A 50 mm pneumatic piston is split across its middle into two identical pieces; design that piece. All heights are from the split plane.

On the axis is an 11 mm rod spigot with a 1.5 mm O-ring at the split. The rod's 16 mm shoulder bears on one piece at 5 mm; a 20 mm washer and M10 nut bear on the other. A 23 mm cover neck comes to within 6 mm of the split.

The pair encloses a brittle ring magnet, 44 x 24 x 3 mm, and carries a split guide band, 3 mm wide and 1.5 mm thick, both centred on the split. Each piece also takes a cup seal, 50 x 43 x 3.25, and a rubbery stop ring: 35.8 mm outside, 26 mm inside, 3 mm thick, with a 37.6 x 0.8 mm flange at its back. The ring's front must stand at 10 mm, 1 mm beyond the metal.

Thrust reaches 1,571 N. We need 3,000 a year.

One shape used twice halves the number of different parts. I turn it from 6061 bar, with seal groove, collar, bore and ring seat in one chucking so that they run true; the magnet pocket is turned from the other side.

The 23.8 mm hubs meet and carry the whole clamping force. The pockets beside them add up to 3.2 mm for a 3 mm magnet, so the nut never squeezes it. Outside the magnet, a 46.9 mm collar carries the guide band, which leaves 0.1 mm of play in the bore and keeps the load off the magnet.

A 25 mm well down to 5 mm takes the washer and nut on one side and the cover's neck on the other. The web beside the hub is 3.4 mm thick; the full thrust shears it at about 6 MPa. A 38 mm undercut, 1 mm high, holds the stop ring's flange. At the split, a chamfer round the bore forms half of the O-ring's V.

The part in CadQuery (millimetres):

```python
"""Piston half. The origin is in the piston's middle plane."""

import cadquery as cq

BORE = 50
LEAD_IN = 0.5
EDGE = 0.3
SPIGOT_D = 11
HALF_L, HALF_D, HALF_LIP_D = 9, 49.4, 47
MAGNET_D, MAGNET_BORE, MAGNET_T = 44, 24, 3
MAGNET_PLAY = 0.2  # the nut clamps the hubs, never the magnet
HUB_D, HUB_L, WELL_D = MAGNET_BORE - 0.2, 5, 25
BAND_T = 1.5
BAND_PLAY = 0.1
COLLAR_D, COLLAR_BORE = BORE - 2 * BAND_T - BAND_PLAY, MAGNET_D + 0.6  # h8; it carries the guide band clear of the magnet
CUP_D, CUP_W, CUP_FROM = 43, 3.5, 2.6
GLAND = 1.5  # the V for the spigot's O-ring
BUMPER_D = 36
BUMPER_T = 3
BUMPER_PROUD = 1
UNDERCUT_D, UNDERCUT_W = 38, 1
MAGNET_SEAT = (MAGNET_T + MAGNET_PLAY) / 2
BUMPER_SEAT = HALF_L + BUMPER_PROUD - BUMPER_T


def turned(*corners):
    """A round piece about Z, from the corners (diameter, z) of half its section."""
    return (
        cq.Workplane("XZ")
        .polyline([(d / 2, z) for d, z in corners])
        .close()
        .revolve(360, (0, 0), (0, 1))
    )


collar, land, cup_end, undercut = MAGNET_PLAY / 2, MAGNET_SEAT, CUP_FROM + CUP_W, BUMPER_SEAT + UNDERCUT_W

# Hub, magnet pocket, collar for the guide band, land, seal groove and lip
half = turned(
    (0, 0), (HUB_D - 2 * EDGE, 0), (HUB_D, EDGE), (HUB_D, land), (COLLAR_BORE, land), (COLLAR_BORE, collar),
    (COLLAR_D - 2 * EDGE, collar), (COLLAR_D, collar + EDGE), (COLLAR_D, land), (HALF_D, land),
    (HALF_D, CUP_FROM), (CUP_D, CUP_FROM), (CUP_D, cup_end), (HALF_LIP_D, cup_end),
    (HALF_LIP_D, HALF_L - LEAD_IN), (HALF_LIP_D - 2 * LEAD_IN, HALF_L), (0, HALF_L),
)

# Gland, bore, well for the nut and the bumper's undercut seat
half = half.cut(turned(
    (0, 0), (SPIGOT_D + 2 * GLAND, 0), (SPIGOT_D, GLAND), (SPIGOT_D, HUB_L - LEAD_IN), (SPIGOT_D + 2 * LEAD_IN, HUB_L),
    (WELL_D, HUB_L), (WELL_D, BUMPER_SEAT), (UNDERCUT_D, BUMPER_SEAT), (UNDERCUT_D, undercut), (BUMPER_D, undercut),
    (BUMPER_D, HALF_L - EDGE), (BUMPER_D + 2 * EDGE, HALF_L), (0, HALF_L),
))

result = half
```
